Every robot that leaves the works carries a plate with its type, serial number and supply data, 500 plates a year. It goes on a small flat cut into the round wall of the robot's base, about 61 mm wide and 15 mm high. Two M3 threads lie on the flat's horizontal centreline, 24 mm to either side of its middle, and take button-head screws with 5.7 mm heads. The text is marked later and needs a clear field at least 40 mm long between the screws. The plate sees welding fume, wiping with solvent and rough handling in rental, but no load.

With no load to carry, the plate only has to stay flat and readable. I use 1 mm 5052 aluminium sheet, laser-cut, tumbled to take off the burr and anodised. The hard oxide stands up to wiping and takes marking.

It measures 56 x 13 mm with 2 mm corners. That leaves about 2.5 mm at each end of the flat and 1 mm above and below, so the plate sits within the flat and doesn't ride on the round wall.

Two 3.4 mm holes, 48 mm apart, clear the M3 screws. The heads stay 1.15 mm inside the plate's ends and leave 42.3 mm between them for the text.

CAD program (build123d, mm):

```python
"""Rating plate."""

from typing import NamedTuple
from build123d import *

CLEAR = {3: 3.4, 4: 4.5, 5: 5.5, 6: 6.6, 8: 9, 10: 11}


def rounded(w, h, r, x=0, y=0):
    with BuildSketch() as outline:
        with Locations((x, y)):
            RectangleRounded(w, h, r)
    return outline.sketch


class Flat(NamedTuple):
    """A laser-cut piece."""
    outline: Sketch
    thickness: float
    holes: tuple = ()  # (diameter, points)
    windows: tuple = ()
    threads: tuple = ()  # (size, points)


RATING_PLATE = Flat(rounded(56, 13, 2), 1, ((CLEAR[3], [(-24, 0), (24, 0)]),))
sizes = RATING_PLATE

with BuildPart() as plate:
    with BuildSketch():
        add(sizes.outline)
        for d, points in (*sizes.holes, *sizes.threads):
            with Locations(*points):
                Circle(d / 2, mode=Mode.SUBTRACT)
        for window in sizes.windows:
            add(window, mode=Mode.SUBTRACT)
    extrude(amount=sizes.thickness)

result = plate.part
```
